A suction blower in a mill's electronics compartment blows out through slots in the rear panel. Seal the joint, so that dusty air can't turn back into the compartment. One per machine, 450 a year.

The blower's outlet is an opening of 32 x 22 mm in a flat plastic flange, 44 x 34 mm overall. The panel's inner face is parallel to it, 2 mm away, and its slots cover 30 x 22 mm on the same centre. The panel is fitted after the blower, straight on from behind, and comes off for service, so the seal has to stay with the blower.

Pressure is at most 0.02 bar. The air is warm and carries what passes a fine filter. The gap varies with sheet and moulding tolerances, and the blower shakes slightly.

At 0.02 bar the pressure on the opening is only 1.4 N. The real task is to fill an uneven gap without pushing the panel out, which soft foam does and a hard gasket doesn't.

The foam is 3 mm thick for a 2 mm gap, so it is squeezed by a third and still touches if the gap opens by a few tenths. An adhesive face keeps it on the blower when the panel comes off.

Its outline is the flange's, 44 x 34 mm with 3 mm corners, and the 32 x 22 mm window leaves the outlet free. That makes a band 6 mm wide all round, enough to stick and not fold over. It is cut from sheet with a steel-rule die, a cheap tool.

The part in CadQuery (millimetres):

```python
"""Exhaust seal. Between the blower's outlet and the slots in the rear panel, so that no dusty air gets into the compartment.
The origin is at the foot of the blower's upright axis, with y toward the panel and z up. The foam is drawn unsqueezed, so it runs 1 into the panel."""

import cadquery as cq

STEEL_T = 1.21
REAR_Y = 258
UPRIGHT_REAR = REAR_Y - STEEL_T
OUTLET = (-198, 226)
EXHAUST, EXHAUST_Z, EXHAUST_RIM = (32, 22), 18, 6    # the blower's outlet

EXHAUST_SEAL_T, EXHAUST_GAP = 3, 2
EXHAUST_FACE = UPRIGHT_REAR - EXHAUST_GAP - OUTLET[1]

plane = cq.Workplane("XZ", origin=(0, EXHAUST_FACE, EXHAUST_Z))

opening = (
    plane.rect(*EXHAUST)
    .extrude(-EXHAUST_SEAL_T)
    .edges("|Y")
    .fillet(2)
)

result = (
    plane.rect(*(v + 2 * EXHAUST_RIM for v in EXHAUST))
    .extrude(-EXHAUST_SEAL_T)
    .edges("|Y")
    .fillet(3)
    .cut(opening)
)
```
